- Job: joins the tops of a bridge saw's two side walls at the rear, so that the rails on them stay parallel.
- Datum: floor, and the rear end of the walls' top beams.
- Neighbours: the top beams' inner faces, 4,510 mm apart. Each face is 150 mm high, from 930 to 1,080 above the floor, with its upper and lower edges rounded to a 12 mm radius; it is flat from 942 to 1,068.
- Room: the saw head, when tilted, comes to 320 mm in front of the datum end. Bridge covers pass over at 1,116 above the floor.
- Load: up to 7 kN along the piece, either way, when the saddle accelerates; and its own weight.
- Wet workshop; the frame is painted.
- 120 a year.

The piece works as a strut 4,510 mm long, so buckling and sag matter more than strength. I saw it from 100 x 150 x 5 hollow section in S235, which welds straight to the beams and needs no other work.

The 150 side stands upright. It matches the height of the beams, and the top stays 36 mm below the passing covers. The beams' edges are rounded, though, so the tie's top and bottom walls stand off them by 2 mm at the inside and 12 mm at the outside. Fill these gaps with weld, to keep the wet out; if the beams come with rounder edges, lay a steel strip in first. The welds down the two sides carry the load alone: 126 mm each with a 3 mm throat, at 9 MPa.

About 2,400 mm² carries 7 kN at 3 MPa. Buckling sideways would take π²EI/L² = 400 kN, with I = 4.0 million mm⁴. Under its own weight it sags 0.6 mm even if the ends were free to turn. A flat bar of the same area would be far weaker in compression.

The model, in build123d:

```python
"""Rear tie."""

from collections import namedtuple
from build123d import *

Tube = namedtuple("Tube", "w h wall")
TUBE_CORNER = 1.5  # outside corner radius of hollow sections, in walls
WALL_X = 2355
WALL_W = 200
WALL_IN = WALL_X - WALL_W / 2
TIE = Tube(100, 150, 5)


def hollow_bar(tube, length):
    """A cold-formed hollow section along x, about its middle."""
    with BuildSketch(Plane.YZ) as section:
        RectangleRounded(tube.w, tube.h, TUBE_CORNER * tube.wall)
        RectangleRounded(tube.w - 2 * tube.wall, tube.h - 2 * tube.wall, (TUBE_CORNER - 1) * tube.wall, mode=Mode.SUBTRACT)
    extrude(section.sketch, amount=length / 2, both=True)


with BuildPart() as tie:
    hollow_bar(TIE, 2 * WALL_IN)

result = tie.part
```
